- Sole plate of a bracket that anchors one end of a levelling rod to a robot's base.
- Datum: the point on the base rail's top face straight below the rod's pin; x along the rod's plane, y along the pin.
- Above it stand two steel cheeks, each 60 thick, from 35 to 95 on either side in y and 175 long in x. They are to become one piece with the sole. The pin lies 65 above the sole's top.
- The rail is flat and reaches from x = −105 to 95. It has clear holes at (±62, ±124), over M16 threads in the plate below, and 16 mm dowel holes at (0, ±124).
- The nearest floor anchors stand at (15, 205) and (65, −205), each with a washer about 50 across.
- Load: up to 68 kN along the rod, either way, at 12° to 60° above level.
- 30 a year.

The sole has to pass a reversing 68 kN from the cheeks into the rail without rocking. It is a plain S235 rectangle, 190 x 290 mm, which welds to the cheeks and stays well clear of the anchors.

It is cut from 20 mm plate and faced to 18 after welding, because the weld pulls it out of flat. The screw and dowel holes are also made then, so they keep their place from the pin.

With the rod at 60°, 59 kN pulls upward and 34 kN sideways, 83 mm above the rail. That puts about 26 kN on the worst M16, far below its preload. At 12° the sideways force is 66.5 kN. If friction gave nothing, the two dowels would see 165 MPa in shear.

The screws stand 29 mm outside the cheeks, which leaves room for the weld and a 24 mm head.

CAD program (FreeCAD, mm):

```python
"""Bracket foot. The brief's datum, below the pin, lies at x = ROD_OUT here; y and z are the brief's."""

import FreeCAD as App
import Part
from FreeCAD import Vector

ROD_OUT = 285
FACED = 2  # milled off each joint face of the base after welding
CLEARANCE = {3: 3.4, 4: 4.5, 5: 5.5, 6: 6.6, 8: 9, 10: 11, 12: 13.5, 16: 17.5, 20: 22, 24: 26}


def grid(xs, ys):
    return [(x, y) for x in xs for y in ys]


def both(value):
    return -value, value


def plain(points, d, z, length):
    """Through holes that enter at height z and run down."""
    return [Part.makeCylinder(d / 2, length + 2, Vector(x, y, z - length - 1)) for x, y in points]


def clear(points, m, z, length):
    return plain(points, CLEARANCE[m], z, length)


FOOT_T = 20 - FACED
BRACKET_FOOT = (190, 290)
BRACKET_SCREWS, BRACKET_DOWELS = grid([ROD_OUT + x for x in both(62)], both(124)), grid([ROD_OUT], both(124))
BRACKET_FOOT_HOLES = clear(BRACKET_SCREWS, 16, FOOT_T, FOOT_T) + plain(BRACKET_DOWELS, 16, FOOT_T, FOOT_T)

corner = Vector(ROD_OUT - BRACKET_FOOT[0] / 2, -BRACKET_FOOT[1] / 2, 0)
part = Part.makeBox(BRACKET_FOOT[0], BRACKET_FOOT[1], FOOT_T, corner)

result = part.cut(BRACKET_FOOT_HOLES)
Part.show(result)
```
